- One of two uprights of a welding positioner; it carries the tilt drive. 200 a year.
- Datum: tilt axis, with the frame's middle plane. This cheek's inner face is 268 mm from that plane.
- Tilt reducer, from outside: 160 mm pilot, 189 mm flange bearing at 286 mm, sixteen M8 screws on a 174 mm circle, the first at 11.25°.
- Welded neighbours: sole plate, 515 mm below the axis; aprons with outer faces 215 mm in front and behind, up to 188 mm below the axis; a tray at 302 mm below.
- Drive cover outside: four M5 screws at (±105, 69) and (±113, −194) mm.
- A 24 mm conduit crosses to the drive about 180 mm below the axis.
- Fixture: four M8 bolts, through 9 mm holes at (±80, ±75) mm.
- Level work on the table begins 153 mm above the axis and may overhang.
- Load: 1960 N m peak torque, 3 kN down.
- The frame is lifted by its cheeks.

The reducer needs a true seat more than the plate needs strength. At the foot, 430 mm wide and 20 mm thick, the peak torque gives only 1960 N m / 616 cm³ = 3 N/mm².

So the cheek is laser-cut from 20 mm S235 and welded in first. Then the seat is faced 2 mm deep and bored to 160 mm, in line with the other cheek, because welding pulls the plates. The 18 mm that remain hold the M8 threads.

The plate is as wide as the frame up to 165 mm below the axis, then narrows to a round head. Its crown is at 138 mm, so overhanging work passes 15 mm above it when the table is level.

A window of 96 × 49 mm lets the conduit through. Two M10 threads in the top edge take lifting eyes. These stand about 45 mm high, 30 mm into the way of overhanging work, so they come out once the frame is in place. The rim is chamfered 0.4 mm on both faces for hands.

The model, in FreeCAD:

```python
"""Drive cheek, lying on its inner face: z = 0 is 268 mm from the frame's middle plane, and z points outward. The tilt axis is at x = y = 0, and y is up."""

import math
import FreeCAD as App
import Part
from FreeCAD import Vector


def ring_of(count, pcd, start=0.0, at=(0, 0)):
    """Places on a bolt circle."""
    return [polar(pcd / 2, start + 360 * k / count, at) for k in range(count)]


def polar(r, angle, at=(0, 0)):
    return at[0] + r * math.cos(math.radians(angle)), at[1] + r * math.sin(math.radians(angle))


def four(a, b, at=(0, 0)):
    """The corners of a rectangle, anticlockwise, a and b from its middle."""
    return [(at[0] + i * a, at[1] + j * b) for i, j in ((1, -1), (1, 1), (-1, 1), (-1, -1))]


def rounded(a0, a1, b0, b1, r):
    """The corner circles of a rounded rectangle."""
    return [(a1 - r, b0 + r, r), (a1 - r, b1 - r, r), (a0 + r, b1 - r, r), (a0 + r, b0 + r, r)]


TILT_AT = (-78, -705, 530)
LEAD = 0.5
EDGE_BREAK = 0.4  # the chamfer on cut edges that a hand meets
SKIM = 2  # what is faced off a weldment under a bolted flange
PITCH = {3: 0.5, 4: 0.7, 5: 0.8, 6: 1, 8: 1.25, 10: 1.5, 16: 2, 12: 1.5, 25: 1.5, 48: 1.5}  # M12, M25 and M48 are fine threads
O = (0, 0)
RV80 = dict(pilot=160, flange=189, case=ring_of(16, 174, 11.25))  # the sizes of its class, not of one maker's
FLOOR = -TILT_AT[2]
SOLE_T = 15
CHEEK_T = 20
HALF_DEPTH = 215
DECK_FOOT = FLOOR + SOLE_T
CHEEK = [(HALF_DEPTH, DECK_FOOT, 0), (HALF_DEPTH, -165, 0), (55, -2, 140), (-55, -2, 140), (-HALF_DEPTH, -165, 0), (-HALF_DEPTH, DECK_FOOT, 0)]
CHEEK_WINDOW = rounded(-48, 48, -213, -164, 3)
CHEEK_TIES = four(80, 75)
CHEEK_TOP, CHEEK_EYES = CHEEK[2][1] + CHEEK[2][2], [(-35, CHEEK_T / 2), (35, CHEEK_T / 2)]  # M10 for lifting eyes, in each cheek's top edge
FAR_COVER = [(78, -226, 0), (100, -165, 20), (24, 4, 96), (-24, 4, 96), (-100, -165, 20), (-78, -226, 0)]
FAR_PITCHES = [110, -110, 372, -372]
ON_Z = App.Placement()
ACROSS = App.Placement(Vector(0, 0, 0), App.Rotation(Vector(1, 0, 0), 90))  # sketch (x, z), height along -y


def normal(p, q):
    """The angle of the outward normal of the straight from circle p to circle q."""
    return math.atan2(q[1] - p[1], q[0] - p[0]) - math.acos((p[2] - q[2]) / math.dist(p[:2], q[:2]))


def runs(circles):
    """An outline drawn anticlockwise round circles (a, b, r; r < 0 is hollow, 0 sharp): for each, where it arrives, passes and leaves, and r."""
    normals = [normal(p, q) for p, q in zip(circles, circles[1:] + circles[:1])]
    out = []
    for k, (a, b, r) in enumerate(circles):
        turn = (normals[k] - normals[k - 1]) % math.tau - (math.tau if r < 0 else 0)
        out.append((*[(a + r * math.cos(normals[k - 1] + turn * f), b + r * math.sin(normals[k - 1] + turn * f)) for f in (0, 0.5, 1)], r))
    return out


def outline(circles):
    """The face inside that outline."""
    if len(circles) == 1:
        a, b, r = circles[0]
        return Part.Face(Part.Wire(Part.makeCircle(r, Vector(a, b, 0))))
    path, edges = runs(circles), []
    for (start, middle, end, r), after in zip(path, path[1:] + path[:1]):
        if r:
            edges.append(Part.Arc(Vector(*start, 0), Vector(*middle, 0), Vector(*end, 0)).toShape())
        if math.dist(end, after[0]) > 1e-6:
            edges.append(Part.LineSegment(Vector(*end, 0), Vector(*after[0], 0)).toShape())
    return Part.Face(Part.Wire(edges))


def rod(on, at, d, start, end):
    return Part.makeCylinder(d / 2, abs(end - start), on.multVec(Vector(*at, min(start, end))), on.Rotation.multVec(Vector(0, 0, 1)))


def holes(on, places, d, start, end):
    return [rod(on, p, d, start, end) for p in places]


def seat(at, d, mouth, floor):
    """A bore with a lead-in at its mouth."""
    return [Part.makeCylinder(d / 2, mouth - LEAD - floor, Vector(*at, floor)),
            Part.makeCone(d / 2, d / 2 + LEAD, LEAD, Vector(*at, mouth - LEAD))]


def tapped(on, places, m, face, depth, side):
    """Blind threads in a face that looks to that side, drilled three pitches deeper."""
    return holes(on, places, m, face + side, face - side * depth) + holes(on, places, round(m - PITCH[m] + 0.04, 1), face, face - side * (depth + 3 * PITCH[m]))


def straights(chain):
    """Start, end and normal of each straight of a bent strip whose outside runs anticlockwise round the chain's circles."""
    return [(polar(p[2], a, p), polar(q[2], a, q), a) for p, q in zip(chain, chain[1:]) for a in [math.degrees(normal(p, q))]]


def round_strip(chain, s):
    """The point s along the outside of a symmetric strip from its middle, and its normal."""
    lines = straights(chain)
    k = len(lines) // 2
    left = abs(s) + math.dist(*lines[k][:2]) / 2
    for (p, q, a), circle, after in zip(lines[k:], chain[k + 1:], [*lines[k + 1:], lines[-1]]):
        run, turn = math.dist(p, q), math.radians((after[2] - a) % 360)
        if left <= run + turn * circle[2]:
            angle = a + (math.degrees((left - run) / circle[2]) if left > run else 0)
            point = polar(circle[2], angle, circle) if left > run else polar(left, a + 90, p)
            return (point, angle) if s >= 0 else ((-point[0], point[1]), 180 - angle)
        left -= run + turn * circle[2]


def rim_screws(chain, pitches):
    return [polar(8, angle, point) for point, angle in (round_strip(chain, s) for s in pitches)]


FAR_SCREWS = rim_screws(FAR_COVER, FAR_PITCHES)


def circles(places, d):
    return [[(*p, d / 2)] for p in places]


def plate(edge, t, *openings):
    """A plate with openings through it; the outer rim of both faces is chamfered."""
    body = outline(edge).extrude(Vector(0, 0, t))
    rims = [e for e in body.Edges if abs(e.Vertexes[0].Z - e.Vertexes[-1].Z) < 1e-6]
    body = body.makeChamfer(EDGE_BREAK, rims)
    return body.cut([outline(opening).extrude(Vector(0, 0, t)) for opening in openings])


def cheek(pilot, flange, cover_screws, *openings):
    body = plate(CHEEK, CHEEK_T, *circles(CHEEK_TIES, 9), *openings)
    return body.cut([rod(ON_Z, O, flange + 2, CHEEK_T - SKIM, CHEEK_T), *seat(O, pilot, CHEEK_T - SKIM, 0),
                     *tapped(ON_Z, cover_screws, 5, CHEEK_T, 11, 1), *tapped(ACROSS, CHEEK_EYES, 10, -CHEEK_TOP, 18, -1)]).removeSplitter()


result = cheek(RV80['pilot'], RV80['flange'], FAR_SCREWS, CHEEK_WINDOW, *circles(RV80['case'], 8))
Part.show(result)
```
